- The upper link of a robot's leg, between a hip fitting and a knee fitting, with a gearmotor inside. Datum: the hip end.
- The fittings' shoulders are 67 mm apart and 26 mm across. Their spigots are 23.96 mm, 4 mm long at the hip and 5 mm at the knee. Each has four radial M2 threads, 2.2 mm from the hip end and 2.5 mm from the knee end.
- The gearmotor is 22 mm across and lies from 4 to 60 mm. Its ribbon, 5.1 mm wide and 0.6 mm thick, leaves it at 46.5 mm, runs back along it and must come out near the hip, plug included.
- Nine thin cores for the knee come in beside the ribbon and must leave near the knee.
- Load: 26 N sideways on the foot, 188 mm beyond the hip's axis. That axis lies 15.5 mm before the datum.
- Dry indoor use. Six a year.

The motor and its wiring set the bore. At 24 mm there is 1 mm all round the motor, enough for a 0.6 mm ribbon, and the bore fits both spigots. A 1 mm wall brings the outside to the fittings' 26 mm.

A window 10 mm long and 7 mm wide, centred 11.5 mm from the hip end, passes the ribbon flat and its plug edgewise. Its corners are rounded. Four slots, 3.5 mm wide, lie at 54.5 to 61 mm. They end 1 mm before the knee's spigot, so the cores can turn out beside the motor's rear end whichever slot they take.

The window is the weakest place. There the foot's load bends the tube with 26 N × 161 mm = 4.2 N m. With a section modulus of about 360 mm³, that makes 12 MPa.

The tube is turned from 7075, then slotted and drilled, and black anodised. The ribbon and the cores bend over the edges of the window and the slots, and would chafe on square ones. These edges are rounded to 0.3 mm, inside and out, before the tube is anodised.

The model, in FreeCAD:

```python
"""Thigh tube. z runs from the hip's axis toward the knee; the hip end, the brief's datum, lies at z = 15.5."""

import math
import FreeCAD as App
import Part
from FreeCAD import Vector

LEAD_IN = 0.3
TUBE_FROM = 15.5
TUBE_D = 26
TUBE_BORE = 24  # leaves 1 round the gearmotor, for its ribbon and the knee's cores
RIBBON_WINDOW, RIBBON_Z = (10, 7, 1.5), 27  # along, across, corner; it passes the ribbon's plug edgewise
THIGH_TUBE_TO = 82.5
NEAR_SCREW_IN, FAR_SCREW_IN = 2.2, 2.5  # from the tube's ends
SLOT_W, SLOT_FROM, SLOT_TO = 3.5, 70, 76.5
EDGE_R = 0.3  # on the window and the slots, inside and out, so that the ribbon and the cores don't chafe
CLEARANCE = {2: 2.2}


def polar(r, angle, z):
    return Vector(r * math.cos(math.radians(angle)), r * math.sin(math.radians(angle)), z)


def quarters(first=45):
    return [first + 90 * k for k in range(4)]


def drilled(shape, d, *heights):
    """Cuts radial holes through the wall, four at each height."""
    return shape.cut([
        Part.makeCylinder(d / 2, TUBE_D, Vector(0, 0, z), polar(1, a, 0))
        for z in heights for a in quarters()
    ])


def slot(slot_from, slot_to):
    """An upright slot along x, long enough to pass both walls."""
    x, r = -TUBE_D, SLOT_W / 2
    low, high = slot_from + r, slot_to - r
    outline = Part.Wire([
        Part.makeLine(Vector(x, r, low), Vector(x, r, high)),
        Part.Arc(Vector(x, r, high), Vector(x, 0, slot_to), Vector(x, -r, high)).toShape(),
        Part.makeLine(Vector(x, -r, high), Vector(x, -r, low)),
        Part.Arc(Vector(x, -r, low), Vector(x, 0, slot_from), Vector(x, r, low)).toShape(),
    ])
    return Part.Face(outline).extrude(Vector(2 * TUBE_D, 0, 0))


def ribbon_window():
    along, across, corner = RIBBON_WINDOW
    box = Part.makeBox(across, TUBE_D, along, Vector(-across / 2, 0, RIBBON_Z - along / 2))
    return box.makeFillet(corner, [e for e in box.Edges if abs(e.Length - TUBE_D) < 1e-6])


def is_opening_edge(edge, end):
    """True for the edges of the window and the slots that lie on the outside or in the bore."""
    box = edge.BoundBox
    if box.ZMin < TUBE_FROM + 1 or box.ZMax > end - 1:
        return False
    radii = [math.hypot(v.X, v.Y) for v in edge.Vertexes]
    return max(radii) - min(radii) < 0.1


def tube(end, slot_from, slot_to):
    length = end - TUBE_FROM
    base = Vector(0, 0, TUBE_FROM)
    link = Part.makeCylinder(TUBE_D / 2, length, base).cut(Part.makeCylinder(TUBE_BORE / 2, length, base))
    bore_ends = [e for e in link.Edges
                 if isinstance(e.Curve, Part.Circle) and abs(e.Curve.Radius - TUBE_BORE / 2) < 1e-6]
    link = link.makeChamfer(LEAD_IN, bore_ends)

    openings = [ribbon_window()]
    for angle in (45, -45):
        openings.append(slot(slot_from, slot_to).rotated(Vector(0, 0, 0), Vector(0, 0, 1), angle))
    link = link.cut(openings)
    link = link.makeFillet(EDGE_R, [e for e in link.Edges if is_opening_edge(e, end)])

    return drilled(link, CLEARANCE[2], TUBE_FROM + NEAR_SCREW_IN, end - FAR_SCREW_IN)


result = tube(THIGH_TUBE_TO, SLOT_FROM, SLOT_TO)
Part.show(result)
```
